- Upright that carries the operating screen of a benchtop bioreactor. The screen's arm slides up and down on it and turns about it.
- Heights are from the deck on which it stands.
- Deck: 6.3 mm of steel in all, with a 10.5 mm hole on the post's axis, open from below.
- Arm: bore 25.6 mm, 44.45 mm high, lower face normally at 116.5 mm. It is raised by 30 mm before the screen is tipped down, and must then still be guided over its full height.
- A stop collar of the same bore sits under the arm. Each is locked by one set screw that presses on the post. A cable clip grips it 67 to 93 mm up.
- Worst load: 31.4 N of screen, 136 mm off the axis, plus a 37 N hand force 320 mm above the deck.
- In view, and wiped with 70% ethanol.
- Quantity: 300 a year.

The arm has to slide, turn and lock at any height, so the post is a plain round bar without flats or steps. A diameter of 25.4 mm is a stock size and leaves 0.2 mm in the arm's bore.

The raised arm ends at 116.5 + 30 + 44.45 = 190.9 mm. The post is 192.5 mm high, of which the last 1 mm is a chamfer that leads the arm on.

The load bends the foot with 31.4 × 0.136 + 37 × 0.32 = 16 N m. Even with the threaded hole taken out, that gives 16,100 / 1,570 = 10 MPa, far below what 6061-T6 bears.

I use solid bar because it takes its thread directly: M10, 21 mm deep in the foot. One screw from under the deck pulls the flat end down, and no flange or weld is needed. The bar is sawn, turned, drilled and tapped, then anodised black. A 0.02 mm anodic layer adds only about 0.02 mm to the diameter, so the arm still slides; a powder coat of 0.06 mm or more would add at least 0.12 mm and take up most of the 0.2 mm in the bore.

CAD program (OpenSCAD, mm):

```openscad
// Post.

$fn = 96;

M10 = [10, 1.5];
SHEET = 1.52;
DECK = 486;
POST_D = 25.4;
POST_TOP = 680;
POST_H = POST_TOP - DECK - SHEET;
eps = 0.01;

// A tapped hole from the origin up along z, with a drill point at its end.
module tapped(thread, length, depth) {
    major = thread[0] / 2;
    r = (thread[0] - thread[1]) / 2;
    rotate_extrude()
        polygon([
            [0, -eps],
            [major, -eps],
            [major, length],
            [r, length],
            [r, depth],
            [0, depth + r / tan(59)]
        ]);
}

// A round bar along z, chamfered at both ends.
module bar(d, h, bottom, top) {
    r = d / 2;
    rotate_extrude()
        polygon([
            [0, 0],
            [r - bottom, 0],
            [r, bottom],
            [r, h - top],
            [r - top, h],
            [0, h]
        ]);
}

difference() {
    bar(POST_D, POST_H, bottom = 0.3, top = 1);
    tapped(M10, length = 21, depth = 26);
}
```
